- Sets the distance between the inner rings of two 32006 tapered roller bearings in a robot's elbow linkage.
- Both rings sit on a fixed 30 mm shaft, small ends facing each other, 25.0 mm apart.
- A 0.5 mm shim, chosen at assembly to set preload, shares that gap.
- Anything touching a ring's small end must stay within 35 mm diameter, or it rubs the roller cage.
- Around it turns a housing with a 48 mm bore, filled with grease.
- An end screw clamps the stack with 6 kN.
- The linkage swings slowly, all day.
- One per robot; 300 a year.

What matters here is length and squareness, because both go straight into bearing preload. A turned sleeve gives both. It's cut from C45 tube, which leaves little to bore out, and blackened.

The length is 24.5 mm, so the nominal 0.5 mm shim completes the 25 mm gap, and thinner or thicker shims adjust it either way.

The outside is 35 mm, the most the cages allow, for the widest contact. The bore is 30.2 mm and slides freely on the shaft. After the 0.5 mm chamfers, each end bears on a ring from 31.2 to 34 mm diameter, or 143 mm². The 6 kN clamp therefore presses with 42 MPa, which the steel carries without settling.

The housing's bore clears it by 6.5 mm all round, and that space holds grease.

The part in OpenSCAD (millimetres):

```openscad
// Cone spacer.

$fn = 96;

LEAD_IN = 0.5;
BEARING_BORE = 30;
SMALL_END_SHOULDER = 35;  // what bears on the small end of a 32006 cone stays inside its cage
SHIM_T = 0.5;
CRANK_GAP = 25;

module sleeve_section(outside, bore, length) {
    polygon([
        [outside / 2 - LEAD_IN, 0],
        [outside / 2, LEAD_IN],
        [outside / 2, length - LEAD_IN],
        [outside / 2 - LEAD_IN, length],
        [bore / 2 + LEAD_IN, length],
        [bore / 2, length - LEAD_IN],
        [bore / 2, LEAD_IN],
        [bore / 2 + LEAD_IN, 0]
    ]);
}

rotate_extrude()
    sleeve_section(SMALL_END_SHOULDER, BEARING_BORE + 0.2, CRANK_GAP - SHIM_T);
```
